This flexible wall moves the air in a small pump: a rod drives its middle 0.5 mm each way from rest, 4,500 times a minute for about 2 h a day, and tilts it by up to 2.2°. Heights are from the fixed face that carries its edge, which has a 14 mm bore; a plate with a recess 17.2 mm wide and 0.8 mm deep closes on that face, and at mid-stroke the rod's 7 mm head is level with it, with a 3.8 mm spigot on which a 7 mm clamp plate lands 0.8 mm higher. The air chamber above is 3.3 mm high out to a radius of 3.8 mm and falls to 2 mm at a radius of 6 mm; pressure reaches 0.06 MPa, both clamped edges must be airtight, and the yearly number is 20,000.

Two hours a day at 4,500 rpm make 540,000 strokes, so the rubber should bend and hardly stretch. EPDM stands repeated flexing well. It is compression-moulded, parted along its middle surface.

Only a ring 3.5 mm wide is free to move, between the 7 mm head and the 14 mm bore. It is moulded as a wave that rises 0.9 mm. This adds at least 2 x √(1.75² + 0.9²) - 3.5 = 0.4 mm of length, while a shift of 0.5 mm uses up only √(3.5² + 0.5²) - 3.5 = 0.04 mm. The wave has its natural shape at mid-stroke, so the rubber bends equally little each way.

The ring thins to 0.6 mm at the crest, where it flexes, and thickens to 1 mm at both clamped edges. These are squeezed into 0.8 mm gaps, or by 20%, and seal without further parts.

The wave rises into the chamber. Its top is at 1.6 mm; even if it moved the full 0.5 mm, it would stay under the roof, which is 2.4 mm high there.

The model, in build123d:

```python
"""Diaphragm."""

from build123d import *

PISTON_HEAD = 7
BORE = 14
RUBBER_T = 1
RUBBER_GAP = 0.8
RUBBER_D = 17
SPIGOT_D = 3.8
FOLD = [(PISTON_HEAD / 2, 0, RUBBER_T), ((PISTON_HEAD + BORE) / 4, 0.9, 0.6), (BORE / 2, 0, RUBBER_T)]  # the diaphragm's wave at mid-stroke: radius, rise, thickness

with BuildPart() as diaphragm:
    with BuildSketch(Plane.XZ):
        with BuildLine():
            low, high = ([(r, rise + (RUBBER_GAP + side * t) / 2) for r, rise, t in FOLD] for side in (-1, 1))
            for wave in (low, high):
                Spline(*wave, tangents=((1, 0), (1, 0)))
            for k, r in ((0, SPIGOT_D / 2), (-1, RUBBER_D / 2)):  # the clamped hub and rim
                Polyline(low[k], (r, low[k][1]), (r, high[k][1]), high[k])
        make_face()
    revolve(axis=Axis.Z)

result = diaphragm.part
```
